A door handle on a 6 mm square shaft turns this part a quarter turn with up to 8 N m, and the part drives a snap actuator. Positions are front to back from a cross shaft's axis; the cross shaft leaves an 11.4 mm passage. In front, a housing bearing of 16.15 mm bore lies at 23 to 26 mm and must keep the part from being pulled out; the housing's cover ends at 33.3 mm, and the handle shaft is secured from above at OFF. A housing stop at 19.3 to 23 mm, 10.3 to 15 mm off the axis, must end the turn 6 degrees past ON. Seen from the front at OFF, with angles counted anticlockwise from the right, the stop's face is at 119 degrees; the turn to ON is clockwise. Behind, the actuator has a 10.7 mm bore from 17.5 to 21.5 mm, then an 8.1 mm bore with two opposite slits, 110 degrees wide (from -75 to 35 degrees at OFF, and opposite) and 10.7 mm across, in which the part needs 40 degrees of free travel. A return spring coiled round it, 11.8 to 16.3 mm behind, hooks inward into it between -56 and -35 degrees. The housing's floor is 30.5 mm behind. We build 30,000 a year.

Square bore, stop tooth, driving lugs and spring keyway would take many cuts in steel. At 30,000 a year they are better die-cast in zinc along the axis, leaving only the M4 set screw's hole to drill and tap.

The head is 16 mm across and runs in the housing bearing, with a 20 mm collar behind it against pulling. The collar's tooth reaches 14 mm radius and meets the stop. The set screw sits 37 mm in front, clear of the cover, and faces up at OFF.

Behind the collar the shaft is about 11 mm thick, which just passes the cross shaft. Two lugs 70 degrees wide in the 110 degree slits give the 40 degrees of free travel. Each lug takes 8 N m / (2 x 4.66 mm) = 860 N on 8.8 x 1.2 mm, about 80 MPa.

Where the lugs begin, the keyway leaves a 6.8 mm core with a 3.3 mm bore. Even that alone would see 8,000 / 58 mm³ = 138 MPa in torsion. The bores keep the walls under 5 mm for casting.

The part in CadQuery (millimetres):

```python
"""Control shaft."""

import math

import cadquery as cq

WALL, DRAFT, PLAY = 2, 0.6, 0.2
BACK = -32.5
SHAFT_D, HEAD_D, HEAD_Z, SET_SCREW_Z, SET_SCREW_D = 11, 16, (22.8, 41), 37, 4
SQUARE, CORE_R, LUG_ANGLE, SHAFT_DRAFT = 6.1, 4, 70, 0.5  # bore for a 6 mm square handle shaft
PLATE_Z = (-21.5, -17.5)
DRIVE_FILLET = 1.8
COLLAR_R = 10
COLLAR_Z = 19.3
STOP_R = 14
STOP_ANGLES = (215, 235)
RETURN_R = 6.5
RETURN_BEND = 1.8
RETURN_TIP = 1.2


def disc(d, start, end, draft=DRAFT):
    """A round pad between two levels, narrowing by the draft."""
    return cq.Workplane("XY", origin=(0, 0, start)).circle(d / 2).extrude(end - start, taper=draft)


def wedge(a0, a1, start, end, draft=DRAFT):
    """A wedge from the axis out past the part, between two angles and two levels."""
    reach = 2 * COLLAR_R
    rim = [(reach * math.cos(math.radians(a)), reach * math.sin(math.radians(a))) for a in (a0, a1)]
    return (
        cq.Workplane("XY", origin=(0, 0, start))
        .polyline([(0, 0), *rim])
        .close()
        .extrude(end - start, taper=draft)
    )


RETURN_Z = PLATE_Z[1] + DRIVE_FILLET
tapped = True

rear = BACK + WALL + PLAY
shaft = disc(HEAD_D, *HEAD_Z).faces(">Z").edges().fillet(1.5)

# Collar behind the housing bearing, with a tooth that ends the handle's turn
tooth = disc(2 * STOP_R, HEAD_Z[0], COLLAR_Z).intersect(wedge(*STOP_ANGLES, HEAD_Z[0], COLLAR_Z))
shaft = shaft.union(disc(2 * COLLAR_R, HEAD_Z[0], COLLAR_Z)).union(tooth)
shaft = shaft.union(disc(SHAFT_D, 0, COLLAR_Z, -SHAFT_DRAFT))
shaft = shaft.union(disc(SHAFT_D, 0, rear, SHAFT_DRAFT))

# Two flutes leave the lugs, and a keyway takes the return spring's end
flute_z = PLATE_Z[0] + PLAY
core = disc(2 * CORE_R, flute_z, rear, SHAFT_DRAFT)
for turn in (0, 180):
    flute = wedge(turn + LUG_ANGLE / 2, turn + 180 - LUG_ANGLE / 2, flute_z, rear, -SHAFT_DRAFT)
    shaft = shaft.cut(flute.cut(core))
keyway_z = RETURN_Z + 4.4
keyway = wedge(-LUG_ANGLE, -LUG_ANGLE / 2, keyway_z, rear, -SHAFT_DRAFT).cut(
    disc(2 * (RETURN_R - RETURN_BEND - RETURN_TIP), keyway_z, rear, SHAFT_DRAFT)
)
shaft = shaft.cut(keyway)

square = (
    cq.Workplane("XY", origin=(0, 0, HEAD_Z[1] - 22))
    .placeSketch(cq.Sketch().rect(SQUARE, SQUARE).vertices().fillet(0.4))
    .extrude(22, taper=-SHAFT_DRAFT)
)
shaft = shaft.cut(square)
shaft = shaft.cut(disc(SQUARE - 0.3, HEAD_Z[1] - 22, -3, 1))
shaft = shaft.cut(disc(3.6, rear, -6, 1))

# The set screw faces up at OFF, where a key reaches it from above
if tapped:
    shaft = shaft.cut(
        cq.Workplane("ZX").moveTo(SET_SCREW_Z, 0).circle(SET_SCREW_D / 2).extrude(HEAD_D)
    )

result = shaft
```
